The receiver end of a toy's battery box needs a fixed cover, 50,000 a year. The datum is the box's centre at its underside. The base is 55 mm wide in x and its end is at y = -43; its seam is at z = 9, with a lip 1.2 mm high set 0.9 mm in from the outside. A separate battery door begins at y = -18.4 and hooks two 6 mm tabs, up to z = 18.3, under this cover at x = ±7. The circuit board's top is at z = 9. Four 2 mm tapping screws come up through it to z = 14.4 at x = ±17.5, y = -38.8 and -21. A 6 mm push button with a 7.6 mm flange stands at (8, -26.5) and must not fall out; at rest the flange lies from z = 18.5 to 19.4. A 3 mm lamp points up at (-4, -29.5). A 7.6 x 2.5 mm plug with a 1 mm high key rib enters each side at y = -31. The rib is 0.8 mm wide, reaches z = 12.6 and lies 1.27 mm off the plug's middle, toward +y on the +x side and toward -y on the other. The box may be 20 mm high, the button's surround a little more.

The cover is a shell with 1.6 mm walls, moulded in smoke-tinted ABS in a polished tool. Its rim has a rebate over the base's lip, which centres it and backs the seam.

Four posts, 4.4 mm thick, reach down to the board. The screws pull them onto it, so the same screws hold cover and board. About 5 mm of each screw lies in its post.

The button passes a 6.6 mm hole. A wider pocket below takes its flange, which cannot follow it out. A rounded collar stands 1.6 mm above the top round the button.

The lamp's hole is 3.3 mm with a chamfer inside, so the lamp finds its way when the cover comes down. Each side has a plug window 10 mm wide and open at the seam, so no slide is needed. A notch in its top edge passes the key rib one way round only. The end toward the battery door is open, so the door's tabs slip straight under the top wall.

CAD program (CadQuery, mm):

```python
"""Box lid."""

from math import radians, tan
import cadquery as cq

P = 7  # grid
DRAFT = 0.5
POST_D = 4.4
PILOT = 1.65
PIN_LEAD = 0.3
BOX_W, BOX_L, BOX_H, BOX_R, BOX_WALL, BOX_DRAFT = 55, 86, 20, 5, 1.6, 1
LID_SEAM, DOOR_SEAM, SEAM_Y, SEAM_GAP = 9, 12.3, -18.4, 0.15
END_ROW = 38.8
BOX_SCREWS = [(x * 2.5 * P, y) for x in (-1, 1) for y in (-END_ROW, -3 * P)]
LIP_H, LIP_INSET, LIP_END, LIP_DRAFT, LIP_PLAY = 1.2, 0.9, -20.5, 10, 0.1  # the base's lip centres the lid and backs its seam
BUTTON = (8, -26.5)
BUTTON_D = 6
BUTTON_PLAY = 0.3
BUTTON_FLANGE = 7.6
BUTTON_ROOM = 19.7
LAMP, LAMP_HOLE = (-4, -29.5), 3.3
HEADER = 2.54  # pitch of the standard pin header
PLUG_Y = -31
PLUG_WINDOW = 10
KEY_W, KEY_H, KEY_PLAY = 0.8, 1, 0.3  # the rib on a plug, which passes a notch over its window


def level(z):
    return cq.Workplane("XY", origin=(0, 0, z))


def post(d, down, up, draft=DRAFT):
    """A round post that narrows both ways from z = 0; with a negative draft, a bore between two core pins."""
    slope = tan(radians(draft))
    return (
        cq.Workplane("XZ")
        .polyline([(0, -down), (d / 2 - down * slope, -down), (d / 2, 0), (d / 2 - up * slope, up), (0, up)])
        .close()
        .revolve(360, (0, 0, 0), (0, 1, 0))
    )


def cored(d, depth):
    """The room of a core pin that enters at z = 0 from either side and narrows to its tip."""
    return post(d, depth, depth)


def lead_in(d, size=PIN_LEAD):
    """The chamfer at the mouth of a bore, which may run either way from z = 0."""
    return post(d + 2 * size, 2 * size, 2 * size, 45)


def box_body(inset=0):
    """The box's outside above the lid's seam, or with an inset the room under the lid."""
    body = (
        level(LID_SEAM)
        .rect(BOX_W - 2 * inset, BOX_L - 2 * inset)
        .extrude(BOX_H - inset - LID_SEAM, taper=BOX_DRAFT)
        .edges("|Y and >Z")
        .fillet(BOX_R - inset)
    )
    if not inset:
        body = (
            body.edges()
            .filter(lambda e: abs(e.Center().y) > BOX_L / 2 - 1 and abs(e.Center().z - LID_SEAM) > 0.1)
            .fillet(0.6)
        )
    return body


def box_part(y0, y1, z0, z1):
    """The space that one of the three shells takes."""
    return cq.Workplane("XY", origin=(-BOX_W, y0, z0)).box(2 * BOX_W, y1 - y0, z1 - z0, centered=False)


def lip(play=0):
    """The base's lip before it is hollowed, or with play the lid's rebate."""
    length = BOX_L / 2 + LIP_END - LIP_INSET + 2 * play
    return (
        level(LID_SEAM)
        .center(0, LIP_END + play - length / 2)
        .rect(BOX_W - 2 * (LIP_INSET - play), length)
        .extrude(LIP_H + 2 * play, taper=LIP_DRAFT)
    )


def plug_windows():
    windows = (
        level(LID_SEAM)
        .pushPoints([(s * BOX_W / 2, PLUG_Y) for s in (-1, 1)])
        .rect(3 * BOX_WALL, PLUG_WINDOW)
        .extrude(DOOR_SEAM - LID_SEAM)
    )
    notches = (
        level(LID_SEAM)
        .pushPoints([(s * BOX_W / 2, PLUG_Y + s * HEADER / 2) for s in (-1, 1)])
        .rect(3 * BOX_WALL, KEY_W + 2 * KEY_PLAY)
        .extrude(HEADER + KEY_H + KEY_PLAY)
    )
    return windows.union(notches)


under = BOX_H - BOX_WALL
part = (
    box_body()
    .cut(box_body(BOX_WALL))
    .intersect(box_part(-BOX_L, SEAM_Y - SEAM_GAP, LID_SEAM + SEAM_GAP, BOX_H))
    .cut(lip(LIP_PLAY))
)

post_end = LID_SEAM + LIP_H + 2 * LIP_PLAY - under - 0.5
posts = level(under + 0.5).pushPoints(BOX_SCREWS).circle(POST_D / 2).extrude(post_end, taper=DRAFT)
ties = (
    level(under + 0.5)
    .pushPoints([(x, y - 1.6) for x, y in BOX_SCREWS[::2]])
    .rect(POST_D - 0.8, 3.2)  # ties the end posts to the wall
    .extrude(post_end, taper=DRAFT)
)
part = part.union(posts).union(ties)
part = part.union(level(LID_SEAM).pushPoints(BOX_SCREWS).circle(POST_D / 2 - 0.1).extrude(2 * LIP_H))
for x, y in BOX_SCREWS:
    part = part.cut(cored(PILOT + 0.05, under - LID_SEAM - 0.5).translate((x, y, LID_SEAM)))
    part = part.cut(lead_in(PILOT + 0.05).translate((x, y, LID_SEAM)))

part = part.cut(level(BOX_H - 0.3).center(0, -36).circle(4.5).extrude(1))
part = part.cut(level(BOX_H - 0.3).center(-7.5, -25).rect(19, 6.5).extrude(1).edges("|Z").fillet(2))

part = part.union(level(BOX_H - 0.5).center(*BUTTON).circle(5.25).extrude(2.1))
part = part.faces(">Z").edges().fillet(1.2)
part = part.cut(level(0).center(*BUTTON).circle(BUTTON_D / 2 + BUTTON_PLAY).extrude(2 * BOX_H))
part = part.cut(
    level(under - 1)
    .center(*BUTTON)
    .circle(BUTTON_FLANGE / 2 + BUTTON_PLAY)
    .extrude(BUTTON_ROOM - under + 1)
)

part = part.cut(level(0).center(*LAMP).circle(LAMP_HOLE / 2).extrude(2 * BOX_H))
part = part.cut(lead_in(LAMP_HOLE, 0.5).translate((*LAMP, under)))
part = part.cut(plug_windows())

result = part
```
